This arm carries one hip joint of a walking exoskeleton forward from the frame's rear bar, and we need 20 a year, half for each side. Measure from the corner where the centre lines of arm and bar cross at 90°. The bar is 30 × 30 mm aluminium tube with 3 mm walls, and a 3 mm thick plate, 50 × 38 mm, stands in the corner on the 45° plane between the two. At the front, the arm meets the rear face of a 6 mm aluminium hip flange, 50 mm wide and 80 mm high, 169 mm ahead of the corner. A stalled hip twists the flange with 86 N m about the axis across the body, which bends the arm up or down. A switch holster needs an M5 thread on the outer face at mid-height, 115 mm ahead of the corner, on whichever side the wearer prefers.

Both neighbours are aluminium and the joint must be rigid, so I weld the arm, and choose 6061-T6 square tube of the bar's own 30 × 30 mm so that the mitre faces match. With 2 mm walls the section modulus is 1,961 mm³, and 86 N m gives 44 MPa. That leaves room for the strength the alloy loses beside the welds.

The front end is sawn square and the rear end at 45°. The mitre stops 2.1 mm short of the corner, measured along the arm, which leaves half the plate's thickness. The long side is 181.9 mm.

A 2 mm wall is too thin for a useful M5 thread, so a 7 mm hole takes a rivet nut. It lies at mid-height, where bending stress is lowest. It also lets one part serve both sides: turned over, the arm is its own mirror image. Powder coating follows welding.

The part in FreeCAD (millimetres):

```python
"""Pelvic arm. Origin in the middle of the frame's corner; it runs toward -Y."""

import FreeCAD as App
import Part
from FreeCAD import Vector
from math import cos, radians

FORK = 50
FORK_OUT = FORK / 2
FRAME = 30
ARM_WALL = 2
FRAME_Y = 200
FLANGE_T = 6
MITRE_T = 3
HOLSTER_Y = 85


def frame_tube(length, wall):
    inner = FRAME - 2 * wall
    outside = Part.makeBox(FRAME, length, FRAME, Vector(-FRAME / 2, 0, -FRAME / 2))
    inside = Part.makeBox(inner, length + 2, inner, Vector(-inner / 2, -1, -inner / 2))
    return outside.cut(inside)


ARM_L = FRAME_Y - FORK_OUT - FLANGE_T
MITRE_SETBACK = MITRE_T / 2 / cos(radians(45))  # each tube ends this far short of the corner
RIVET_NUT = {5: (7, 12), 6: (9, 15)}  # hole and length by thread

h = FRAME / 2
tube = frame_tube(ARM_L + h, ARM_WALL).translated(Vector(0, -ARM_L, 0))

points = [(-h, -ARM_L), (h, -ARM_L), (h, h - MITRE_SETBACK), (-h, -h - MITRE_SETBACK)]
outline = Part.makePolygon([Vector(x, y, -FRAME) for x, y in points + points[:1]])
arm = tube.common(Part.Face(outline).extrude(Vector(0, 0, 2 * FRAME)))

hole = Part.makeCylinder(
    RIVET_NUT[5][0] / 2,
    3 * ARM_WALL,
    Vector(h - 2 * ARM_WALL, HOLSTER_Y - FRAME_Y, 0),
    Vector(1, 0, 0),
)

result = arm.cut(hole).removeSplitter()
Part.show(result)
```
